The wrist of a small robot tilts 120° each way in a fork with faces at y = ±34 mm and a wall that, with its lid, stands 65 mm behind the tilt axis. Along that axis, measured from the fork's middle, a gear nose 54 mm across seats at y = -28 with eight M3 screws on a 44 circle. A 58 × 7 bearing sits at y = 26 to 33, and wires pass through it; a wave washer takes 0.6 mm behind it. A rubbing seal of 82 mm mean diameter needs a groove 3.2 wide and 2 deep in the gear side. For zeroing, with the nose square to the arm, a 4 mm pin enters the bearing side 34 mm behind the axis, and the tool is set to a mark on the nose's gear side.

The tool-turning motor, 40 square and 88 long, stands square to the tilt axis: its flange is 40.5 below, its end 47.5 above. Under the flange comes a gear set 56 across, with four M3 on a 50 circle. Peak torques are 23 N m in tilt and 12 N m at the tool. Indoor use, 500 a year.

The motor decides the shape. It crosses the tilt axis, so the body is a hollow barrel round it, 95 mm across and 66 mm wide, with 1 mm to each fork face.

A plain barrel of 47.5 mm radius would not hold the motor's far end, whose corners lie about 50 mm out. That side is therefore squared off at 52.5 mm, with a wall of about 3.8 mm. It still swings clear of the wall behind.

Below, a 64 mm round nose holds the 56 mm gear pocket with 4 mm of wall, and a 42 mm square way above it lets the motor in from underneath. The four gear threads are turned 16°, so that they run beside the bearing seat.

It is sand cast in A356 with a core for the motor room, and treated to T6. The gear seat is cut first; the bearing seat is then finished from it, because the two must line up.

CAD program (build123d, mm):

```python
"""Wrist."""

import math
from collections import namedtuple
from functools import cache
from build123d import *

UP = (0, 0, 1)
DOWN = (0, 0, -1)
FRONT = (-1, 0, 0)
NEAR = (0, -1, 0)
FAR = (0, 1, 0)
CENTRE = [(0, 0)]
Holes = namedtuple("Holes", "out level spots d depth kind", defaults=("drilled",))
Pocket = namedtuple("Pocket", "out level corners depth")
Groove = namedtuple("Groove", "out level centre radius width depth start end", defaults=(0, 360))


def polar(radius, angle, centre=(0, 0)):
    return centre[0] + radius * math.cos(math.radians(angle)), centre[1] + radius * math.sin(math.radians(angle))


def bolt_circle(diameter, count, first=0, centre=(0, 0)):
    return [polar(diameter / 2, first + 360 * k / count, centre) for k in range(count)]


def oblong(u0, u1, v0, v1, radius):
    return [(u0, v1, radius), (u1, v1, radius), (u1, v0, radius), (u0, v0, radius)]


def inset(points, by):
    """A clockwise outline moved inward; a corner's radius, if it has one, follows."""
    result = []
    for a, p, b in zip(points[-1:] + points[:-1], points, points[1:] + points[:1]):
        before, after = (Vector(*q[:2]).sub(Vector(*r[:2])).normalized() for q, r in ((p, a), (b, p)))
        along, step = (before + after).normalized(), by(*p) if callable(by) else by
        reach = step / along.dot(after) if len(p) > 2 else step
        result.append((p[0] + reach * along.Y, p[1] - reach * along.X, *(r + step * math.copysign(1, before.cross(after).Z) for r in p[2:])))
    return result


def point(out, level, spot):
    """A spot of a face in space."""
    axis = [abs(c) for c in out].index(1)
    return (*spot[:axis], level, *spot[axis:2])


SEAT_STOCK = 1.5
DRAFT = math.tan(math.radians(1.6))
LEAD_IN = 0.5
SEAM = 1
PITCH = {3: 0.5, 4: 0.7, 5: 0.8, 6: 1, 8: 1.25}
CLEAR = {3: 3.4, 4: 4.5, 5: 5.5, 8: 9}
SEAL_WIDTH = 3.2
SEAL_DEPTH = 2
Gear = namedtuple("Gear", "d flange nose_d nose outer_pcd outer_count inner_pcd inner_count screw wave_d shaft_d bore shaft")
GEAR_5 = Gear(74, 12, 54, 12, 64, 8, 44, 8, 3, 35, 11, 0, 0.5)
GEAR_6_D = 56
GEAR_6_TURN = 16
GEAR_6_SCREWS = bolt_circle(50, 4, GEAR_6_TURN)


def nose_ring(gear, centre=(0, 0)):
    return bolt_circle(gear.inner_pcd, gear.inner_count, 0, centre)


Bearing = namedtuple("Bearing", "bore d width")
B6809 = Bearing(45, 58, 7)
WAVE_WASHER = 0.6
ZERO_PIN = 4
ZERO_DEPTH = 4.5


def zero_spot(bearing, centre=(0, 0)):
    return bolt_circle(bearing.d + 10, 1, 0, centre)


FORK_HALF = 34
J5_FLOOR = 40
WRIST_R, WRIST_HALF, WRIST_ROOM, NOSE_D, NOSE_END = 47.5, FORK_HALF - SEAM, 22.5, 64, -59.8
J6_MOTOR_FACE = -40.5
J6_WAY = oblong(-21, 21, -21, 21, 6.5)
WRIST_TAIL = [(-47, 6, 5), (-31, 52.5, 20), (31, 52.5, 20), (47, 6, 5)]  # the barrel is squared off over the J6 motor's encoder
TAIL_WALL = 3.5
J5_FACE = J5_FLOOR - GEAR_5.nose
WRIST_CUTS = {
    "gear seat": Holes(NEAR, -WRIST_HALF, CENTRE, GEAR_5.nose_d, WRIST_HALF - J5_FACE, "seat"),
    "gear screws": Holes(NEAR, -J5_FACE, nose_ring(GEAR_5), CLEAR[3], 7),
    "seal groove": Groove(NEAR, -WRIST_HALF, (0, 0), 41, SEAL_WIDTH, SEAL_DEPTH),
    "bearing seat": Holes(FAR, WRIST_HALF, CENTRE, B6809.d, B6809.width + WAVE_WASHER, "seat"),
    "cable way": Holes(FAR, WRIST_HALF - B6809.width, CENTRE, B6809.d - 5, 6, "milled"),
    "screw recess": Holes(FAR, -WRIST_ROOM, CENTRE, 51, SEAT_STOCK, "milled"),
    "zero hole": Holes(FAR, WRIST_HALF, zero_spot(B6809), ZERO_PIN, ZERO_DEPTH, "reamed"),
    "index line": Pocket(NEAR, -NOSE_D / 2, oblong(-0.7, 0.7, NOSE_END - 2, -50, 0.65), 0.8),
    "J6 pocket": Holes(DOWN, NOSE_END, CENTRE, GEAR_6_D, J6_MOTOR_FACE - NOSE_END, "seat"),
    "motor way": Pocket(DOWN, J6_MOTOR_FACE, J6_WAY, 14.5),
    "J6 screws": Holes(DOWN, J6_MOTOR_FACE, [(x, -y) for x, y in GEAR_6_SCREWS], 3, 10.5, "tapped"),
}


def frame(out, level, spot=(0, 0), turn=0):
    """The place of a part that stands on a face: its z along out, its x turned from the face's first axis toward the second."""
    return Plane(point(out, level, spot), x_dir=point(out, 0, polar(1, turn)), z_dir=out).location


def contour(corners, out=UP, level=0):
    """A polygon whose corners (u, v, radius) are rounded."""
    spots, bends = [Vector(point(out, level, c)) for c in corners], []
    for a, p, b, corner in zip(spots[-1:] + spots[:-1], spots, spots[1:] + spots[:1], corners):
        back, on = (a - p).normalized(), (b - p).normalized()
        half, radius = math.acos(back.dot(on)) / 2, corner[2]
        bends.append((p + back * (radius / math.tan(half)), p + (back + on).normalized() * (radius / math.sin(half) - radius), p + on * (radius / math.tan(half))))
    edges = []
    for bend, following in zip(bends, bends[1:] + bends[:1]):
        edges += [Edge.make_three_point_arc(*bend)] if bend[0] != bend[2] else []
        edges.append(Edge.make_line(bend[2], following[0]))
    return Wire(edges)


def skin(*bands):
    """One solid from lofts that follow each other, with a crease between them."""
    sides = [face for band in bands for face in Shell.make_loft(band, ruled=len(band) == 2).faces()]
    return Solid(Shell([Face(bands[0][0]), *sides, Face(bands[-1][-1])]))


def drafted(corners, *levels):
    """A prism across the parting that has its outline at the outermost level and grows toward the middle."""
    edge = max(map(abs, levels))
    wires = [contour(inset(corners, (abs(y) - edge) * DRAFT), FAR, y) for y in levels]
    return skin(*zip(wires, wires[1:]))


def stub(out, level, spot, d, length, draft=DRAFT):
    """A boss, core print or cored hole that narrows as it rises."""
    plane = Plane(frame(out, level, spot))
    return Solid.make_cone(d / 2, d / 2 - length * draft, length, plane) if draft else Solid.make_cylinder(d / 2, length, plane)


def block(x0, x1, y0, y1, z0, z1):
    return Solid.make_box(x1 - x0, y1 - y0, z1 - z0, Plane((x0, y0, z0)))


def prism(corners, out, level, length):
    return Solid.extrude(Face(contour(corners, out, level)), Vector(out) * length)


def cutters(cut):
    """The solids that a machined feature takes away."""
    if isinstance(cut, Pocket):
        return [prism(cut.corners, cut.out, cut.level, -cut.depth)]
    if isinstance(cut, Groove):
        inner, outer = cut.radius - cut.width / 2, cut.radius + cut.width / 2
        place = frame(cut.out, cut.level, cut.centre, cut.end if cut.out in (FAR, DOWN, FRONT) else cut.start)
        section = Face(Wire.make_polygon([(inner, 0, 0), (outer, 0, 0), (outer, 0, -cut.depth), (inner, 0, -cut.depth)]))
        ends = [polar(cut.radius, angle, cut.centre) for angle in (cut.start, cut.end) if cut.end - cut.start < 360]
        return [place * Solid.revolve(section, cut.end - cut.start, Axis.Z), *cutters(Holes(cut.out, cut.level, ends, cut.width + 0.02, cut.depth))]
    r, bottom = cut.d / 2, -cut.depth - 0.8 * (cut.kind == "reamed")
    profile = [(r + LEAD_IN, 0), (r, -LEAD_IN), (r, bottom)] if cut.kind == "seat" else [(r, 0), (r, bottom)]
    if cut.kind == "tapped":
        profile += [(r - PITCH[cut.d] / 2, bottom), (r - PITCH[cut.d] / 2, bottom - 2 * PITCH[cut.d])]
    profile = [(0, 0), *profile, (0, profile[-1][1])]
    hole = Solid.revolve(Face(Wire.make_polygon([(x, 0, z) for x, z in profile])), 360, Axis.Z)
    return [frame(cut.out, cut.level, spot) * hole for spot in cut.spots]


def machine(cuts):
    """Takes a piece's holes, pockets and grooves out of the part that is being built."""
    add([tool for cut in cuts.values() for tool in cutters(cut)], mode=Mode.SUBTRACT)


def face_off(*faces):
    """Takes away the stock beyond each (way, level)."""
    add([prism(oblong(-500, 500, -500, 500, 0), out, level, 50) for out, level in faces], mode=Mode.SUBTRACT)


Blank = namedtuple("Blank", "body pockets cores prints")


def cast(blank):
    add(blank.body)
    add([*blank.pockets, *blank.cores], mode=Mode.SUBTRACT)


@cache
def wrist_blank():
    with BuildPart() as body:
        add([stub(out, 0, (0, 0), 2 * WRIST_R + 1, WRIST_HALF + SEAT_STOCK) for out in (NEAR, FAR)])
        add(drafted(WRIST_TAIL, -WRIST_HALF - SEAT_STOCK, 0, WRIST_HALF + SEAT_STOCK))
        add(stub(DOWN, 0, (0, 0), NOSE_D, SEAT_STOCK - NOSE_END, 0))
    prints = [stub(DOWN, J6_MOTOR_FACE - SEAT_STOCK, (0, 0), GEAR_6_D - 3, 45, 0), stub(FAR, WRIST_ROOM - 1, (0, 0), B6809.d - 8, 30)]
    with BuildPart() as room:
        add([stub(out, 0, (0, 0), 2 * WRIST_R - 7, WRIST_ROOM) for out in (NEAR, FAR)])
        add(drafted(inset(WRIST_TAIL, TAIL_WALL), -WRIST_ROOM, 0, WRIST_ROOM))
        add(block(-60, 60, -30, 30, -60, -27), mode=Mode.SUBTRACT)
        add([prism(inset(J6_WAY, SEAT_STOCK), DOWN, -20, -20 - J6_MOTOR_FACE + 2), *prints])
    return Blank(body.part, [], [room.part], prints)


with BuildPart() as part:
    cast(wrist_blank())
    face_off((DOWN, NOSE_END), (NEAR, -WRIST_HALF), (FAR, WRIST_HALF))
    machine(WRIST_CUTS)

result = part.part
```
